A robot's camera looks up into a mirror at the top of a clear tube. This part carries camera, tube and mirror on three legs.

Datum: the tube's axis, x astern, y to the right, angles from astern.

- Legs: M8 studding on a 55 mm radius at 0°, 120° and 240°, with nuts 13 mm across flats above and below, used for levelling.
- Tube socket on top: a ring 62 mm inside, with M3 threads on a 34 mm radius at 60°, 180° and 300°. M3 x 12 screws come from below; its threads are 7.5 mm deep. The tube is 80 mm across.
- Camera bracket on top: a 2 mm foot with M3 x 8 screws at x = ±10, y = -8.
- Two camera leads go straight down at x = ±8, y = 9. A 14.5 mm plug must pass beside the other lead.

The head weighs 1.1 kg, centred 160 mm up; hard driving at 7 m/s² tips it with 1.2 N·m. Five a year.

The tipping moment is small; the screws and the leads shape this part. A round plate cut by laser from aluminium 5052-H32 holds everything on one flat face, which the leg nuts then level.

The diameter is 132 mm. A nut's corners reach 62.5 mm from the axis, so the plate's edge is 3.5 mm beyond them. The legs pass through 9 mm holes.

The thickness is 6 mm. An M3 x 8 screw has 6 mm left under the bracket's foot, and the plate gives it thread over that whole length. The M3 x 12 socket screws also keep 6 mm for their 7.5 mm threads.

A rounded slot of 40 x 20 mm, centred at y = 9, lets the 14.5 mm plug through beside the other lead. It ends at y = -1, which leaves 5.5 mm of metal to the bracket's threads.

The 3.4 mm holes and the threads are made in a jig. Tumbling and powder coat follow, with the two M3 threads plugged for the coat, which would otherwise jam the screws.

The model, in FreeCAD:

```python
"""Camera plate."""

from math import cos, radians, sin
import FreeCAD as App
import Part
from FreeCAD import Vector

HEAD_Z = 530
HEAD_R, HEAD_T = 66, 6
HEAD_TOP = HEAD_Z + HEAD_T
LEG_CIRCLE_R = 55
SHEET_T = 2
PERCH_LEGS = [15, (90, SHEET_T), 76]
PERCH_FEET = [(7, -10), (7, 10)]
SOCKET_SCREW_R = 34
CAMERA_W = 36
HEAD_SLOT = (9, 40, 20)  # (y, length, width): passes a BNC plug of 14.5 beside the supply plug
CLEAR = {3: 3.4, 4: 4.5, 5: 5.5, 6: 6.6, 8: 9, 10: 10.5}


def circle_xy(r, count, start=0):
    return [(r * cos(radians(start + 360 * k / count)), r * sin(radians(start + 360 * k / count))) for k in range(count)]


def on(places, points, z=0):
    """Each of the points on each of the places."""
    return [place.multVec(Vector(x, y, z)) for place in places for x, y in points]


def xy(points):
    return [(point.x, point.y) for point in points]


LEG_XY = circle_xy(LEG_CIRCLE_R, 3)
PERCH = App.Placement(
    Vector(0, -CAMERA_W / 2 + SHEET_T + PERCH_LEGS[0], HEAD_TOP),
    App.Rotation(Vector(0, 0, 1), -90),
)
SOCKET_XY = circle_xy(SOCKET_SCREW_R, 3, 60)
HEAD_HOLES, HEAD_DRILLED = {CLEAR[8]: LEG_XY}, {CLEAR[3]: SOCKET_XY}
HEAD_TAPS = {3: xy(on([PERCH], PERCH_FEET))}


def through(*tables):
    """Holes along z, by diameter."""
    return [
        Part.makeCylinder(d / 2, HEAD_T + 2, Vector(x, y, -1))
        for table in tables
        for d, points in table.items()
        for x, y in points
    ]


def slot(y, length, width):
    r = width / 2
    c = length / 2 - r
    a, b = Vector(-c, y - r, -1), Vector(c, y - r, -1)
    d, e = Vector(c, y + r, -1), Vector(-c, y + r, -1)
    wire = Part.Wire([
        Part.LineSegment(a, b).toShape(),
        Part.Arc(b, Vector(c + r, y, -1), d).toShape(),
        Part.LineSegment(d, e).toShape(),
        Part.Arc(e, Vector(-c - r, y, -1), a).toShape(),
    ])
    return Part.Face(wire).extrude(Vector(0, 0, HEAD_T + 2))


part = Part.makeCylinder(HEAD_R, HEAD_T)
part = part.cut(slot(*HEAD_SLOT))
for hole in through(HEAD_HOLES, HEAD_DRILLED, HEAD_TAPS):
    part = part.cut(hole)

result = part
Part.show(result)
```
